- Arm of a motorcycle clutch lever: turns on the handlebar bracket's bolt, pulls the cable and carries a folding blade.
- Datum: blade hinge (0, 0), middle plane z = 0; x outboard, y toward the grip; mm.
- Bolt bush at (−27.4, 49.4): 11.03 outside, 7.8 long, pressed in. Bracket jaws, 8.0 apart, cover 12 round it.
- Cable nipple, 8 across × 9, centred at (−23, 17.7); 2 mm wire leaves along −x, pulling 1.2 kN at rest. Stroke 35°.
- Two flanged bearings 6 × 13 × 5 (flange 15 × 1.1), inner faces 14.8 ±0.03 apart.
- Blade root: 14 thick, 9 radius; stopped after folding 81° toward −y.
- Hardened roller, 4 × 4, the thrust pad for the blade's push rod, takes 1.8 kN: axis 20° from x toward −y, 18 from the hinge; face 7.2 inboard.
- Spring leg pushes inboard at (−6.9, −11.7, 3.7).
- Switch pin, 4 mm, at (−17.4, 27.7, 2), pointing inboard.
- Peg hole, 3.4 through, at (−29.9, 39.8).
- Outdoors; 2,000 a year.

The bracket allows less than 8 mm, while the hinge needs two bearings outside a 14 mm root. So the thickness changes along the part: a 7.8 mm tongue, a 12 mm body and a 25 mm fork with a 15 mm gap. I mill it from 6061-T6 bar and anodise it black against the weather.

The bearing flanges seat in recesses inside the fork, with floors 17 mm apart: 14.8 plus two 1.1 mm flanges. Both seats are bored in one pass, so they line up.

The fork's back wall is a 25 mm radius, which a disc cutter can sweep. It also gives the spring leg its abutment. A flat on it, 9 mm from the hinge, stops the blade at 81 degrees.

The nipple enters an 8.2 mm pocket from below, under a 1.5 mm roof. Its wire comes up a 5 mm slit, too narrow for the nipple, and turns into a 4 mm slot. The roller is glued into a pocket with a solid floor, so the glue carries no thrust.

CAD program (FreeCAD, mm):

```python
"""Base."""

import FreeCAD as App
import Part
from FreeCAD import Vector
from math import acos, atan2, cos, degrees, hypot, radians, sin


def polar(length, angle, start=(0, 0)):
    return start[0] + length * cos(radians(angle)), start[1] + length * sin(radians(angle))


def chord(start, end):
    """The length and the angle of the line between two points."""
    x, y = end[0] - start[0], end[1] - start[1]
    return hypot(x, y), degrees(atan2(y, x))


ROOT_R = 9
BODY_T, TONGUE_T, FORK_T, FORK_GAP = 12, 7.8, 25, 15
PIVOT, EYE_R, EYE_D, EYE_ANGLES = (-27.4, 49.4), 6.8, 11, (11, 195)
HEEL, JAW_TIP, FRONT_R, CHIN, CHIN_R, CORNER_R = (-37.5, 34.3), (-36.3, 9), 44, (-11, -13.8), 4, 1
CHEEK_R, CHEEK_ANGLE, CHEEK_CHAMFER, CHEEK_FRONT = 10, 62, 1.5, 13.3
ANVIL, ANVIL_R, ANVIL_ROOT_X, ANVIL_ROOT_R = (-1.3, 22.8), 1, -3, 5.5  # the face opposite the rod
PAD_ARM = 18
PAD_ANGLE = 20
PAD_L = 4
PAD_HOLE = 4.05
LEDGE, LEDGE_ANGLE, LEDGE_Z, LEDGE_R = (-3.6, 23.5), 30, 2.8, 5.2  # wall round the pad
LEDGE_CHAMFER, LEDGE_RUN, LEDGE_OFF = 1.5, 9, 0.3  # its chamfer is a V-groove that runs just off the edge
BOSS_FRONT, BOSS_CORNER, BOSS_BACK, BOSS_RADII, BOSS_EDGE_R, COVE_R = 11.8, (-10.6, 6.3), 6, [1, 3, 2], 2, 4
STEP, STEP_R = [(-38, 17), (-34.5, 27.3), (-14, 42.8)], 10
NOTCH, NOTCH_R, NOTCH_START, NOTCH_ARC, FINGER, SHELF_Z = (-10.4, 25.6), 7.3, 138, 148, (-16.7, 41), -2
PEG, PEG_D = (-29.9, 39.8), 3.4
SWITCH, SWITCH_D, SWITCH_ANGLE, SWITCH_Z, SWITCH_DEPTH = polar(NOTCH_R, 163, NOTCH), 4, 173, 2, 6  # hole for the starter switch's pin
THROAT, THROAT_R, FOLD = (15.5, -2), 25, 81  # back wall of the fork, and the angle of the flat on it that ends the fold
NIPPLE, NIPPLE_D, NIPPLE_Z = (-23, 17.7), 8.2, 4.5  # pocket for the cable's 8 x 9 barrel nipple
SLIT_W, CABLE_SLOT_W, CABLE_SLOT = 5, 4, (-42.3, 3.5)  # the slot has the throat's radius, and clears the wire at full stroke
LIP_R, LIP_ARC, LIP_END_R = 2, 18, 2
RECESS_D = 15.3
RECESS_Z = 8.5
SEAT_D, SEAT_CHAMFER = 12.99, 0.3  # light press fit, bored through both cheeks in one pass
ROD_Y = 17.5
NOSE_X = -1
NOSE_R = 4
CHEEK_START = polar(CHEEK_R, -CHEEK_ANGLE)
PAD_X = (NOSE_X + NOSE_R) * cos(radians(PAD_ANGLE)) - ROD_Y * sin(radians(PAD_ANGLE)) - NOSE_R
PAD_FLOOR = polar(PAD_ARM, 90 - PAD_ANGLE, polar(PAD_X - PAD_L, -PAD_ANGLE))
UP = Vector(0, 0, 1)


def lines(*points):
    return Part.makePolygon([Vector(*point) for point in points]).Edges


def arc(start, middle, end):
    return Part.Arc(Vector(*start), Vector(*middle), Vector(*end)).toShape()


def tangent_arc(start, tangent, end):
    """An arc that leaves the start at the angle of the tangent."""
    length, slope = chord(start, end)
    half_turn = (slope - tangent) / 2
    return arc(start, polar(length / 2 / cos(radians(half_turn)), tangent + half_turn, start), end)


def rounded(outline, *corners):
    """The closed outline, extruded, with a fillet at each of the given corners."""
    prism = Part.Face(Part.Wire(outline)).extrude(Vector(0, 0, FORK_T))
    for point, radius in corners:
        middle = Vector(*point, FORK_T / 2)
        edge = min(prism.Edges, key=lambda e: e.CenterOfMass.distanceToPoint(middle))
        prism = prism.makeFillet(radius, [edge])
    return prism


def placed(shape, angle, point, z):
    """The shape turned about the Z axis, then moved to the point."""
    return shape.rotated(Vector(), UP, angle).translated(Vector(*point, z))


def level_edges(shape, z):
    """The edges at height z, without those of the plate's far rim."""
    centres = [(edge, edge.CenterOfMass) for edge in shape.Edges]
    return [edge for edge, c in centres if abs(c.z - z) < 0.1 and hypot(c.x, c.y) < 60]


def base_prism():
    eye_right, eye_left = (polar(EYE_R, angle, PIVOT) for angle in EYE_ANGLES)
    cheek_end, corner = polar(CHEEK_R, CHEEK_ANGLE), polar(CHEEK_FRONT, -CHEEK_ANGLE - 90, CHEEK_START)
    anvil_root = polar((cheek_end[0] - ANVIL_ROOT_X) / sin(radians(CHEEK_ANGLE)), CHEEK_ANGLE + 90, cheek_end)
    front_middle = polar(FRONT_R, chord(JAW_TIP, CHIN)[1] + 90, lip_arc()[0])
    plan = [
        arc(eye_right, polar(EYE_R, 90, PIVOT), eye_left),
        tangent_arc(eye_left, EYE_ANGLES[1] + 90, HEEL),
        *lines(HEEL, JAW_TIP),
        arc(JAW_TIP, front_middle, CHIN),
        *lines(CHIN, corner, CHEEK_START),
        arc(CHEEK_START, (CHEEK_R, 0), cheek_end),
        *lines(cheek_end, anvil_root, ANVIL),
        # the back is an arc that leaves the eye at a tangent
        tangent_arc(eye_right, EYE_ANGLES[0] - 90, ANVIL),
    ]
    return rounded(plan, (CHIN, CHIN_R), (corner, CORNER_R), (anvil_root, ANVIL_ROOT_R), (ANVIL, ANVIL_R))


def boss():
    """The flat round each bearing, from which the cheek slopes away at 45 degrees."""
    radius = CHEEK_R - CHEEK_CHAMFER
    front, back = polar(radius, -CHEEK_ANGLE), polar(radius, CHEEK_ANGLE)
    corners = polar(BOSS_FRONT, -CHEEK_ANGLE - 90, front), BOSS_CORNER, polar(BOSS_BACK, CHEEK_ANGLE + 90, back)
    run = (FORK_T - BODY_T) / 2 + 1  # the slope ends 1 mm inside the plate
    path = [front, *corners, back]
    foot = []
    for before, corner, after in zip(path, path[1:], path[2:]):
        start, end = chord(before, corner)[1], chord(corner, after)[1]
        foot.append(polar(run / cos(radians((end - start) / 2)), (start + end) / 2 + 90, corner))
    foot_front, foot_back = polar(radius + run, -CHEEK_ANGLE), polar(radius + run, CHEEK_ANGLE)
    plan = [arc(foot_front, (radius + run, 0), foot_back), *lines(foot_back, *reversed(foot), foot_front)]
    prism = rounded(plan, *zip(foot, [r + run for r in BOSS_RADII])).translated(Vector(0, 0, -FORK_T / 2))
    return prism.makeChamfer(run, level_edges(prism, FORK_T / 2))


def tongue():
    """Where the base is thinned to go into the perch."""
    plan = lines(*STEP, (STEP[-1][0], 60), (-45, 60), (-45, STEP[0][1]), STEP[0])
    return rounded(plan, (STEP[1], STEP_R))


def notch():
    bay_start, bay_middle, bay_end = (
        polar(NOTCH_R, NOTCH_START + turn, NOTCH) for turn in (0, NOTCH_ARC / 2, NOTCH_ARC)
    )
    mouth = polar(15, NOTCH_START + NOTCH_ARC + 90, bay_end)
    return rounded([arc(bay_start, bay_middle, bay_end), *lines(bay_end, mouth, (10, FINGER[1]), FINGER, bay_start)])


def shelf():
    """The deep part of the notch, behind the ledge that holds the thrust pad."""
    behind = placed(Part.makeBox(60, 60, 2 * FORK_T, Vector(-30, 0, -FORK_T)), LEDGE_ANGLE, LEDGE, 0)
    deep = notch().common(behind)
    return deep.makeFillet(LEDGE_R, [min(deep.Edges, key=lambda e: e.CenterOfMass.y)])


def lip_arc():
    """The front edge's centre, and the angles between which the cable jaws are rounded."""
    length, slope = chord(JAW_TIP, CHIN)
    centre = polar(FRONT_R, slope - degrees(acos(length / 2 / FRONT_R)), JAW_TIP)
    tip = chord(centre, JAW_TIP)[1]
    return centre, tip + 5, tip - LIP_ARC


centre, first, last = lip_arc()
lip_end = polar(FRONT_R - LIP_END_R, last, centre)

base = Part.makeBox(130, 130, BODY_T / 2, Vector(-65, -65, 0)).fuse(boss()).removeSplitter()
base = base.makeFillet(COVE_R, level_edges(base, BODY_T / 2))
base = base.makeFillet(BOSS_EDGE_R, level_edges(base, FORK_T / 2))
base = base.common(base_prism())
base = base.cut(tongue().translated(Vector(0, 0, TONGUE_T / 2)))

curve_x, curve_z = polar(LIP_R, 135, (LIP_END_R + LIP_R, 0))
lip = Part.Wire([
    *lines((LIP_END_R + LIP_R, 0, LIP_R), (0, 0, LIP_R), (0, 0, 0), (LIP_END_R, 0, 0)),
    arc((LIP_END_R, 0, 0), (curve_x, 0, curve_z), (LIP_END_R + LIP_R, 0, LIP_R)),
])
lip = placed(Part.Face(lip), last, lip_end, BODY_T / 2 - LIP_R)
base = base.cut(lip.revolve(Vector(*centre), UP, first - last))
base = base.cut(lip.revolve(Vector(*lip_end), -UP, 90))

seat_r = SEAT_D / 2 + SEAT_CHAMFER
base = base.cut(Part.makeCylinder(SEAT_D / 2, FORK_T, Vector(0, 0, -FORK_T / 2)))
base = base.cut(Part.makeCone(0, seat_r, seat_r, Vector(0, 0, FORK_T / 2 - seat_r)))
base = base.fuse(base.mirror(Vector(), UP)).removeSplitter()  # the underside repeats the top

base = base.cut(notch().translated(Vector(0, 0, LEDGE_Z)))
base = base.cut(shelf().translated(Vector(0, 0, SHELF_Z)))
groove_r, groove_floor = LEDGE_CHAMFER + LEDGE_OFF, LEDGE_OFF / 2
groove_depth = groove_r - groove_floor
groove = Part.Face(Part.Wire(lines(
    (-groove_r, 0, 0),
    (groove_r, 0, 0),
    (groove_floor, 0, -groove_depth),
    (-groove_floor, 0, -groove_depth),
    (-groove_r, 0, 0),
))).extrude(Vector(0, LEDGE_RUN, 0))
groove_end = Part.makeCone(groove_floor, groove_r, groove_depth, Vector(0, 0, -groove_depth), UP, 180)
groove = groove.multiFuse([
    groove_end.translated(Vector(0, LEDGE_RUN, 0)),
    groove_end.rotated(Vector(), UP, 180),
])
groove_start = polar(-LEDGE_RUN / 2, LEDGE_ANGLE, polar(LEDGE_OFF, LEDGE_ANGLE + 90, LEDGE))
base = base.cut(placed(groove, LEDGE_ANGLE - 90, groove_start, LEDGE_Z))

for place, diameter in (PIVOT, EYE_D), (PEG, PEG_D):
    base = base.cut(Part.makeCylinder(diameter / 2, FORK_T, Vector(*place, -FORK_T / 2)))

base = base.cut(Part.makeCylinder(THROAT_R, FORK_GAP, Vector(*THROAT, -FORK_GAP / 2)))
base = base.cut(Part.makeCylinder(RECESS_D / 2, 2 * RECESS_Z, Vector(0, 0, -RECESS_Z)))
fold = Part.makeBox(THROAT_R, ROOT_R, FORK_GAP, Vector(0, -ROOT_R, -FORK_GAP / 2))
base = base.cut(fold.rotated(Vector(), UP, -FOLD))
base = base.cut(Part.makeCylinder(PAD_HOLE / 2, 2 * PAD_L, Vector(*PAD_FLOOR), Vector(*polar(1, -PAD_ANGLE))))
base = base.cut(Part.makeCylinder(THROAT_R, CABLE_SLOT_W, Vector(*CABLE_SLOT, -CABLE_SLOT_W / 2)))
base = base.cut(Part.makeCylinder(NIPPLE_D / 2, BODY_T, Vector(*NIPPLE, NIPPLE_Z - BODY_T)))
base = base.cut(Part.makeBox(SLIT_W, 25, BODY_T, Vector(NIPPLE[0] - SLIT_W / 2, NIPPLE[1] - 25, -BODY_T)))
base = base.cut(
    Part.makeCylinder(
        SWITCH_D / 2,
        2 * SWITCH_DEPTH,
        Vector(*polar(-SWITCH_DEPTH, SWITCH_ANGLE, SWITCH), SWITCH_Z),
        Vector(*polar(1, SWITCH_ANGLE)),
    )
)

result = base.removeSplitter()
Part.show(result)
```
